Two of these join a coffee pot's handle to its wall, one at each end of the handle.

- The pot is a steel cylinder of 52.5 mm outside radius.
- The handle's end is 15.8 mm wide and 14 mm high, and starts 55 mm from the pot's axis.
- A 5 mm barrel, 18 mm long under its head, passes crosswise through the handle, 60.5 mm from the axis at the bracket's mid-height. It must bear on both sides of the handle.
- The handle must slide in from outside by hand; the barrel's screw can then draw out 0.3 mm of play.
- Worst load at the barrel: 50 N up together with 31 N outwards.
- Fingers pass close by, so no sharp corners.
- Wet kitchen use and dishwashing.
- 100,000 a year.

A U of 304 stainless strip, 1.21 mm thick, holds the barrel on both sides. The worst load is 59 N, or 29.5 N a cheek. The barrel enters the far cheek by about 1 mm, so it bears there with 29.5/(5 × 1) = 5.9 MPa.

The cheeks stand 16.1 mm apart, so the handle slides in with 0.3 mm of play, and they are thin enough for the screw to close it. The 5.2 mm holes fit the barrel closely.

The middle of the back is curved to the pot's 52.5 mm radius over about 9 mm, which gives spot welds a close seat. At 14.3 mm high, the cheeks just cover the handle's end. Their noses are rounded for the fingers.

At 100,000 a year a progressive die pays. The inside bends are 1.5 mm, over one thickness, and the holes stay about 3 mm clear of them, so bending doesn't pull them oval.

The part in CadQuery (millimetres):

```python
"""Bracket."""

import cadquery as cq
from math import cos, radians, sin, sqrt, tan

BODY_R = 52.5
SCREW_X = 60.5
HANDLE_W = 15.8
BRACKET_H, BRACKET_END_X, BRACKET_NOSE_R, BRACKET_CORNER_R = 14.3, 71, 10, 3
STRIP, BEND_R, CHEEK_PLAY, BACK_ARC = 1.21, 1.5, 0.15, 10  # the screws draw the play shut
CHEEK_Y = HANDLE_W / 2 + CHEEK_PLAY + STRIP
SLEEVE_HOLE = 5.2


def bracket_plan(inset):
    """The U seen from above, inset from its outer face; its back follows the shell."""
    half, y = radians(BACK_ARC / 2), CHEEK_Y - inset
    r = BODY_R + inset
    toe, heel = (r * cos(half), r * sin(half)), (r / cos(half) - y * tan(half), y)
    return (
        cq.Workplane("XY")
        .moveTo(toe[0], -toe[1])
        .threePointArc((r, 0), toe)
        .lineTo(*heel)
        .lineTo(BRACKET_END_X + 5, y)
        .lineTo(BRACKET_END_X + 5, -y)
        .lineTo(heel[0], -heel[1])
        .close()
        .extrude(BRACKET_H, both=True)
        .edges("|Z")
        .edges("<X")
        .fillet(BEND_R + STRIP - inset)
    )


def cheek_outline():
    """The bracket seen from the side, with its rounded nose."""
    nose_x = BRACKET_END_X - BRACKET_NOSE_R
    corner_x = nose_x + sqrt(BRACKET_NOSE_R**2 - (BRACKET_H / 2) ** 2)
    return (
        cq.Workplane("XZ")
        .moveTo(nose_x - 2 * BRACKET_NOSE_R, -BRACKET_H / 2)
        .lineTo(corner_x, -BRACKET_H / 2)
        .threePointArc((BRACKET_END_X, 0), (corner_x, BRACKET_H / 2))
        .lineTo(nose_x - 2 * BRACKET_NOSE_R, BRACKET_H / 2)
        .close()
        .moveTo(SCREW_X, 0)
        .circle(SLEEVE_HOLE / 2)
        .extrude(2 * CHEEK_Y, both=True)
        .edges("|Y")
        .edges(">X")
        .fillet(BRACKET_CORNER_R)
    )


result = bracket_plan(0).cut(bracket_plan(STRIP)).intersect(cheek_outline())
```
